- Sinks two D-sub sockets below the top panel of a robot arm, because a conduit elbow swings 30 mm above that panel and would hit the user's plugs.
- Datum: centre of the panel's window, on the panel's underside; x along the arm.
- Panel: 3 mm thick; window 50 × 56 with corners of 14; clearance holes for M3 at (±23.5, ±26.5).
- Sockets: DA-15 and DE-9 to IEC 60807, screws 33.3 and 25 apart, flanges 12.5 wide; put in from above and wired from below.
- Plug with its bent cable: allow 70 mm from socket to elbow.
- Room underneath: 62 along the arm, 100 across, 60 deep.
- Load: plugging by hand.
- Visible from above, indoors. 400 a year.

The plugs need 70 and have 30 above the panel, so the sockets must sit at least 40 below its top. A pocket 44 deep under a 3 mm panel puts them 47 down and gives 77.

The well is milled from 6061-T6 bar, 56 × 62 × 46. Walls are 3 and the floor 2, thin enough for the sockets' screws and nuts.

Inside corners have a radius of 14. That lets a stout cutter reach the floor without chatter, and it leaves metal in the four corners for M3 threads, with 2 of wall toward the pocket and 3 toward the outside. So no flange is needed, and the well stays within the 62 of room. The pocket matches the panel's window, with no step to catch a plug.

The sockets stand across the arm, 22 apart, which leaves 9.5 between their flanges for the plugs' hoods. The cut-outs are the standard ones and run out into the screw holes.

The part in build123d (millimetres):

```python
"""Socket well. Hangs under the user panel's window, with the two D-sub sockets in its floor.

The origin is in the middle of the well's underside, 46 below the brief's datum; z points up to the panel.
"""

import math
from build123d import *

PITCH = {3: 0.5, 4: 0.7, 5: 0.8, 6: 1, 8: 1.25, 14: 2}
THREAD = {3: 7, 4: 9.5, 5: 11, 6: 13, 8: 18.5}  # depth of blind threads
WINDOW_CORNER = 2
WELL = (56, 62, 46)
WELL_WALL = 3
WELL_FLOOR = 2
WELL_CORNER = 14
WELL_SCREWS, USER_SOCKETS = (47, 53), {15: (-11, 0), 9: (11, 0)}  # from the middle of the well
SOCKET_SCREWS = {15: 33.3, 9: 25}
SOCKET_WINDOW = {15: (28.8, 11.4), 9: (20.5, 11.4)}
SOCKET_HOLE = 3.2
DOWN = (Align.CENTER, Align.CENTER, Align.MAX)
CUT = Mode.SUBTRACT


def polar(radius, degrees, x=0, y=0):
    return x + radius * math.cos(math.radians(degrees)), y + radius * math.sin(math.radians(degrees))


def corners(size, x=0, y=0):
    return [(x + u * size[0] / 2, y + v * size[1] / 2) for u in (-1, 1) for v in (-1, 1)]


def above(z, points):
    """Places for holes and screws that enter a face from above."""
    return [Pos(x, y, z) for x, y in points]


def runs(circles):
    """The straight runs of a string laid anticlockwise round circles (x, y, radius); a negative radius is a hollow corner."""
    lines = []
    for (ax, ay, ar), (bx, by, br) in zip(circles, circles[1:] + circles[:1]):
        out = math.degrees(math.atan2(by - ay, bx - ax) - math.acos((ar - br) / math.hypot(bx - ax, by - ay)))
        lines.append((polar(ar, out, ax, ay), polar(br, out, bx, by)))
    return lines


def outline(circles, inset=0, z=0):
    """The face inside that string, at height z."""
    lines, edges = runs([(x, y, r - inset) for x, y, r in circles]), []
    for (a, b), (c, _) in zip(lines, lines[1:] + lines[:1]):
        edges += [Edge.make_line(a, b), Edge.make_tangent_arc(b, Vector(b) - Vector(a), c)]
    return Pos(0, 0, z) * Face(Wire(edges))


def box_plan(x0, x1, half_width, radius):
    y = half_width - radius
    return [(x0 + radius, -y, radius), (x1 - radius, -y, radius), (x1 - radius, y, radius), (x0 + radius, y, radius)]


def tapped(size, depth=None):
    """A blind thread, drilled two pitches deeper."""
    depth = depth or THREAD[size]
    Cylinder(size / 2, depth, align=DOWN, mode=CUT)
    Cylinder(tap_drill(size) / 2, depth + 2 * PITCH[size], align=DOWN, mode=CUT)


def tap_drill(size):
    return round(size - PITCH[size] + 0.01, 1)


def socket_cutout(pins):
    """The standard window, which runs out into the holes for the screw locks."""
    with BuildSketch() as cutout:
        RectangleRounded(*SOCKET_WINDOW[pins], WINDOW_CORNER)
        SlotCenterToCenter(SOCKET_SCREWS[pins], SOCKET_HOLE)
    return cutout.sketch


WELL_PLAN = box_plan(-WELL[0] / 2, WELL[0] / 2, WELL[1] / 2, WELL_WALL)
WELL_ROOM = box_plan(WELL_WALL - WELL[0] / 2, WELL[0] / 2 - WELL_WALL, WELL[1] / 2 - WELL_WALL, WELL_CORNER)

with BuildPart() as well:
    extrude(outline(WELL_PLAN), WELL[2])
    extrude(outline(WELL_ROOM, z=WELL_FLOOR), WELL[2], mode=CUT)
    with BuildSketch():
        for pins, spot in USER_SOCKETS.items():
            with Locations(Pos(spot) * Rot(0, 0, 90)):
                add(socket_cutout(pins))
    extrude(amount=WELL_FLOOR, mode=CUT)
    with Locations(above(WELL[2], corners(WELL_SCREWS))):
        tapped(3)

result = well.part
```
